Join a robot's forearm to the joint that twists it. The forearm is a hollow casting that closes over the joint, so no key reaches the joint's screws once it is on.

Take the joint's output face as zero, positive toward the forearm. The output has a 52 mm pilot, 4 mm high, and on a 39 mm circle twelve even places: eleven M5 threads and a 4 mm pin hole, whose pin has a 3 mm shank for pressing in. Fixed parts of the joint come up to -4 around it. Cables leave through the middle, 13 mm across.

The forearm's open end has a 96 mm bore, which ends in a shoulder at +15. Six countersunk M5 x 16 screws come in radially at +7, evenly spaced, one in line with the pin hole, from a 107 mm diameter. Peak load is 107 Nm, as twist or as bending. Quantity: 200 a year.

Since the forearm hides the joint's screws, a separate disc goes on first and the forearm is then slid over it and screwed from the side.

The disc is 95.96 mm across, a close sliding fit in the 96 mm bore, and 17.5 mm thick. It runs from -2.5, where it clears the joint's fixed parts by 1.5 mm, to the shoulder at +15. The radial screws take the twist and the bending too: with 0.04 mm of play, the bore alone would let the forearm tilt by 0.04 / 17.5 = 2.3 mrad before it bears.

A 50 mm pocket sinks the joint's screw heads and leaves a 6 mm web under them. Eleven M5 at 7 kN give 11 x 7,000 x 0.15 x 0.0195 = 225 Nm by friction, twice the peak. In the rim are six blind M5 threads, 12 mm long; at 107 Nm of twist each screw sees about 370 N. In bending the most loaded one sees 2 x 107 / (6 x 0.048) = 743 N, which is 52 MPa of shear in an M5's 14.2 mm2 and easily held.

A 27 mm hole passes the cables. Pilot and rim are turned in one chucking from 6061, so the forearm runs true to the joint.

The model, in build123d:

```python
"""Forearm hub. z = 0 is the mouth of the joint's housing; the output face, the brief's zero, lies at z = 18, and +z points to the forearm."""

import math
from dataclasses import dataclass
from build123d import *

CAP_SCREW_INSET = 9
OUTPUT_PLACES = 12
CAN_FLANGE = 5
ROTOR_NUT = (30, 27, 5, 3)
RETAINER_T = 2.5
RETAINER_RIM = 7
CODE_RING = 3
READ_HEAD = 1.6
READ_GAP = 0.7
CARRIER_H = 15
SEAT_PLAY, JOURNAL_OVER, DOWEL_TIGHT = 0.2, 0.01, 0.02    # cartridge in housing; a bearing's tight ring, k5 or N7; a dowel's hole under size
BOARD_GAP = 2.5
FIT = 0.04
DOWEL = 4
PIN_SHANK = {4: 3, 5: 4, 6: 4}


@dataclass(frozen=True)
class Module:
    """A two-axis module; its two joints share every piece. A joint's z runs outward from the housing's mouth."""
    name: str
    size: int             # of the strain wave gear
    d: int                # housing
    long: int             # from the crossing of the axes to the mouth of the long leg
    short: int            # and to the mouth of the short leg
    cap: tuple            # diameter, height, y and z of its seat
    cover: int            # on the link that the short leg carries
    gear: int
    circle: int
    bolt: int
    bolts: int
    boss: int
    output: int
    output_circle: int
    output_bolt: int
    race: int
    cup: int
    ring_h: int
    case_h: int
    can: int
    stator: tuple         # outside, bore, length
    bearing: tuple        # name, bore, outside, width, the inner ring's outside
    phase: float          # a motor lead over its insulation
    brake_h: int
    torque: tuple         # N m: motor, brake, joint rated, joint peak
    grams: tuple          # gear unit, stator, rotor, brake

    face = property(lambda m: m.ring_h + 10)                          # the output face
    pilot = property(lambda m: m.face - 2.5)                          # where a link's pilot recess begins
    web = property(lambda m: m.face + 6)                              # the link's screws bear here
    web_hole = property(lambda m: m.output_circle - 2 * m.output_bolt - 2)
    shoulder = property(lambda m: -m.case_h - CAN_FLANGE)             # the housing's shoulder under the can's flange
    ring_end = property(lambda m: m.shoulder - 2 * m.bolt)
    front = property(lambda m: -m.case_h - RETAINER_T)                # outer face of the front bearing, which locates the rotor both ways
    collar = property(lambda m: m.front - m.bearing[3])               # its inner face, on the shaft's collar and the can's shoulder
    retainer = property(lambda m: m.bearing[2] + 2 * RETAINER_RIM)
    stator_top = property(lambda m: m.collar - 2)
    can_end = property(lambda m: m.stator_top - m.stator[2] - 2.5)
    rear = property(lambda m: m.can_end - m.bearing[3])               # outer face of the rear bearing, which floats on the wave washer
    plate_end = property(lambda m: m.rear - 1)
    plate_pilot = property(lambda m: m.bearing[2] + 4)
    brake_end = property(lambda m: m.plate_end - m.brake_h)
    board = property(lambda m: m.brake_end - CARRIER_H - BOARD_GAP)
    lip = property(lambda m: m.bearing[2] - min(4, m.bearing[3] - 1))  # bore of the shoulders behind the outer rings
    brake_screw = property(lambda m: 25 if m.can_end - m.brake_end > 21 else 20)
    brake_seat = property(lambda m: m.can_end + 7 - m.brake_screw)    # the heads of the brake's screws are sunk to here
    cup_top = property(lambda m: m.face - 11.5)                       # the flexspline's boss, inside the output bearing
    can_circle = property(lambda m: (m.can + m.stator[0]) / 2)
    lead = property(lambda m: min(m.stator[0] / 2 - 3.5, 25))         # radius at which the motor's lead runs back
    seat = property(lambda m: m.gear + SEAT_PLAY)
    shaft = property(lambda m: m.bearing[1] + JOURNAL_OVER)
    shaft_top = property(lambda m: 9 - m.case_h)                      # the nut bears on the wave generator here
    neck = property(lambda m: m.shaft_top - 2)
    nose = property(lambda m: m.shaft_top + ROTOR_NUT[2] - 0.5)
    shaft_end = property(lambda m: m.brake_end - 0.5 - CODE_RING)
    head_end = property(lambda m: m.shaft_end - READ_GAP - READ_HEAD)
    slow_ring = property(lambda m: m.head_end - READ_GAP - CODE_RING)  # the back of the output's code ring
    tube_top = property(lambda m: m.face - 2)
    tube_step = property(lambda m: m.head_end + 0.5)                  # leaves that ring 1.2 to be set in
    tube_end = property(lambda m: m.brake_end - CARRIER_H)
    opening = property(lambda m: m.cap[0] - 16)                       # under the cap
    groove = property(lambda m: m.opening - 2.4)                      # of the cap's O-ring
    mount_thread = property(lambda m: 2 * m.bolt + 1.5)
    mount_holes = property(lambda m: circle_points(m.circle, m.bolts))
    output_holes = property(lambda m: circle_points(m.output_circle, OUTPUT_PLACES)[1:])
    dowel = property(lambda m: [(m.output_circle / 2, 0)])
    can_holes = property(lambda m: circle_points(m.can_circle, 3, 30))
    retainer_holes = property(lambda m: circle_points(m.bearing[2] + 6, 3))
    cap_holes = property(lambda m: circle_points(m.cap[0] - CAP_SCREW_INSET, 3, 90))
    cover_holes = property(lambda m: circle_points(m.cover - 10, 3, 180))
    hatch = property(lambda m: m.cover - 20)                          # under a link's cover


ELBOW = Module("Elbow", 20, 108, 142, 66, (102, 25, -29, -7), 74, 93, 82, 5, 6, 72, 52, 39, 5, 59, 51, 8, 19, 70, (56, 36, 26),
               ("6804", 20, 32, 7, 23.8), 1.7, 13, (0.8, 1.2, 64, 107), (870, 225, 85, 200))
HUB_D, HUB_TOP, HUB_SCREW_Z, HUB_THREAD = 96, 33, 25, 12  # the hub's diameter, its top, the height of its radial screws, the length of their threads
CLEAR = {2: 2.4, 3: 3.4, 4: 4.5, 5: 5.5, 6: 6.6, 8: 9, 10: 11}  # clearance holes, ISO 273 medium
PITCH = {2: 0.4, 3: 0.5, 4: 0.7, 5: 0.8, 6: 1, 8: 1.25, 10: 1.5, 16: 1.5, 20: 1.5, 22: 1.5}
UP = (Align.CENTER, Align.CENTER, Align.MIN)


def circle_points(d, count, start=0):
    return [(d / 2 * math.cos(a), d / 2 * math.sin(a)) for a in (math.radians(start + 360 * k / count) for k in range(count))]


def profile(*points):
    """Half the section of a round piece; each point is (diameter, z) or (diameter, z, chamfer)."""
    plain, outline = [Vector(p[0] / 2, p[1]) for p in points], []
    for k, p in enumerate(points):
        here, around = plain[k], (plain[k - 1], plain[(k + 1) % len(plain)])
        outline += [here + (q - here).normalized() * p[2] for q in around] if len(p) > 2 else [here]
    with BuildSketch(Plane.XZ) as section:
        Polygon(*outline, align=None)
    return section.sketch


def turned(*points):
    with BuildPart() as piece:
        revolve(profile(*points), Axis.Z)
    return piece.part


def tap_depth(size, length):
    """How far the core drill's full diameter runs in a blind hole with that length of thread."""
    return length + 3 * PITCH[size]


def blind_threads(points, size, z, length, frame=Location()):
    """Tapped holes that run down from z, with the core drill's hole and point below the thread."""
    core, end = size - PITCH[size], z - tap_depth(size, length)
    with Locations(*[frame * Pos(x, y) for x, y in points]):
        add(turned((0, z), (size, z), (size, z - length), (core, z - length), (core, end), (0, end - 0.3 * core)), mode=Mode.SUBTRACT)


def radial(d, z, count, start=0):
    """Frames round a diameter whose z point outward."""
    return [Rot(0, 0, start + 360 * k / count) * Pos(d / 2, 0, z) * Rot(0, 90, 0) for k in range(count)]


def output_seat(m, bolts=None):
    """What every driven piece has toward its joint: the pilot recess, the cable hole, the bolt holes and the press seat of its pin."""
    with BuildPart() as seat:
        add(turned((0, m.pilot - 1), (m.output + 3, m.pilot - 1), (m.output, m.pilot + 0.5), (m.output, m.face), (m.web_hole, m.face), (m.web_hole, m.web + 1), (0, m.web + 1)))
        for points, d in ((bolts or m.output_holes, CLEAR[m.output_bolt]), (m.dowel, PIN_SHANK[DOWEL] - DOWEL_TIGHT)):
            with Locations(*[(x, y, m.face - 1) for x, y in points]):
                Cylinder(d / 2, m.web - m.face + 2, align=UP)
    return seat.part


FOREARM_HUB_SCREWS = radial(HUB_D, HUB_SCREW_Z, 6)
m = ELBOW
d = HUB_D
top = HUB_TOP
screws = FOREARM_HUB_SCREWS
size = 5
thread = HUB_THREAD
bolts = None

pocket = m.output_circle + 2 * m.output_bolt + 1
with BuildPart() as hub:
    revolve(profile((0, m.pilot), (d - FIT, m.pilot, 0.3), (d - FIT, top, 0.8), (pocket, top), (pocket, m.web), (0, m.web)), Axis.Z)
    add(output_seat(m, bolts), mode=Mode.SUBTRACT)
    for frame in screws:
        blind_threads([(0, 0)], size, 0, thread, frame)

result = hub.part
```
